A sensor head swivels through 90 degrees and must find its zero after power-up. This part turns with the head and shows itself to a fixed inductive switch.

- It sits on the flat end of the pivot, held by one M4 screw on the axis.
- The switch's sensing face is flat, 14 mm from the axis, and sees steel within 1.5 mm.
- The part must pass the switch without touching, whatever angle it is set to.
- The fitter sets the zero angle at assembly.
- Strong magnets are near, and the air may be damp.
- Quantity: 25 a year.

An inductive switch sees ferritic steel best, and damp air rules out plain steel, so the flag is 430 stainless. It is flat, so it is laser-cut from 2 mm sheet with no further forming.

The tip is an arc of 13.5 mm radius about the pivot. That leaves 0.5 mm to the switch while the arc faces it, and more once the flag has turned away; a square tip of the same reach would swing its corners closer. The hole is 0.5 mm wider than the M4 screw, so the flag may sit 0.25 mm off centre and the gap may be anything from 0.25 to 0.75 mm. It still clears the switch and stays within the 1.5 mm range. The flag is 10 mm wide, and its corners are rounded by 2 mm.

The hole is a plain 4.5 mm circle with no key, so the fitter can turn the flag until zero is right and then tighten the screw.

The part in CadQuery (millimetres):

```python
"""Home flag."""

import math

import cadquery as cq

CLEAR = {1.6: 1.8, 2.5: 2.9, 3: 3.4, 4: 4.5, 5: 5.5, 6: 6.6}
FLAG_T, FLAG_L, FLAG_W = 2, 13.5, 10  # its tip is an arc about the pivot and passes 0.5 off the home switch

tip_x = math.sqrt(FLAG_L**2 - (FLAG_W / 2) ** 2)  # where the tip arc meets the long sides

flag = (
    cq.Workplane("XY")
    .moveTo(-FLAG_W / 2, -FLAG_W / 2)
    .lineTo(tip_x, -FLAG_W / 2)
    .threePointArc((FLAG_L, 0), (tip_x, FLAG_W / 2))
    .lineTo(-FLAG_W / 2, FLAG_W / 2)
    .close()
    .extrude(FLAG_T)
    .edges("|Z")
    .fillet(2)
    .faces(">Z")
    .workplane(origin=(0, 0, 0))
    .hole(CLEAR[4])
)

result = flag
```
